A turning drum consists of a disc below and a ring above, joined by posts. On the outside of each post hangs a plate that carries one stored vehicle. Six posts are needed a year.

Heights are from the disc's top face:

- Disc and ring are 197 mm apart. The disc is 4 mm thick, with a 3.4 mm hole on the post's axis.
- The ring has no hole there. It has M3 threads for corner brackets, 19.5 mm to either side of the post's axis.
- The plate is held at 146 mm by an M3 x 25 screw with a nut behind the post, which sets its height exactly, and at 12 mm by a short M3 screw.
- A contact block is screwed to the post's inner side, at a height set on assembly.
- The loaded plate puts about 3.5 N m on the post.

Brackets, plate and contact block all fasten to different sides, and some need adjusting. Slotted 6063 profile, 15 mm square, takes M3 nuts on all four sides, so most of these need no holes. Over its 197 mm length the 3.5 N m becomes a pair of 18 N forces at disc and ring, which is light work for this section.

The lower end is tapped M3 in the profile's own bore, 13 mm deep, for a screw up through the disc. The upper end stays plain, because the ring is held by brackets whose nuts slide in the side slots.

One hole matters. The plate's height decides whether a tray meets the lift, and a slot nut could creep. So a 3.4 mm hole at 146 mm goes right through for the long screw, and fixes the height. The plate's lower screw only needs a slot nut. The jig that drills the hole stops on the tapped end.

The model, in OpenSCAD:

```openscad
// Upper post.

$fn = 96;
eps = 0.01;

M3 = 3;
CLEAR = 3.4;  // for M3
TAP_DEPTH = 13;
BAR = 15;  // 1515 profile, for M3 slot nuts 5.5 wide
BAR_LIP = 1.2;
BAR_BORE = 2.5;
BAR_SLOT = [[1.75, -eps], [1.75, BAR_LIP], [3, BAR_LIP], [3, 3.2], [1.8, 4.6]];  // half width, depth
CORNER = 0.6;
RING = 4;
PLATE_TOP = 1075;
PLATE_SCREW_DOWN = 8;
PLATE_BOLT_Z = PLATE_TOP - PLATE_SCREW_DOWN;
LOWER_DISC_Z = 888;
TOP_RING_Z = 1118;
SLEW_HEIGHT = 10;
MID_DECK_Z = LOWER_DISC_Z + RING + SLEW_HEIGHT;
THICK = 5;
MID_DECK_TOP = MID_DECK_Z + THICK;
UPPER_DISC_Z = MID_DECK_TOP + SLEW_HEIGHT;

length = TOP_RING_Z - UPPER_DISC_Z - RING;
across = PLATE_BOLT_Z - UPPER_DISC_Z - RING;

// One groove, open towards +y.
module groove(size, slot) {
    polygon(concat(
        [for (p = slot) [p[0], size / 2 - p[1]]],
        [for (i = [len(slot) - 1 : -1 : 0]) [-slot[i][0], size / 2 - slot[i][1]]]
    ));
}

// The section of a square slotted profile.
module slotted(size, slot, bore_d) {
    difference() {
        offset(r = CORNER)
            square(size - 2 * CORNER, center = true);
        for (turn = [0, 90, 180, 270])
            rotate(turn)
                groove(size, slot);
        circle(d = bore_d);
    }
}

difference() {
    linear_extrude(length)
        slotted(BAR, BAR_SLOT, BAR_BORE);

    // Plate bolt, across the bar
    translate([0, 0, across])
        rotate([0, 90, 0])
            cylinder(d = CLEAR, h = BAR + 2 * eps, center = true);

    // Tapped lower end
    translate([0, 0, -eps])
        cylinder(d = M3, h = TAP_DEPTH + eps);
}
```
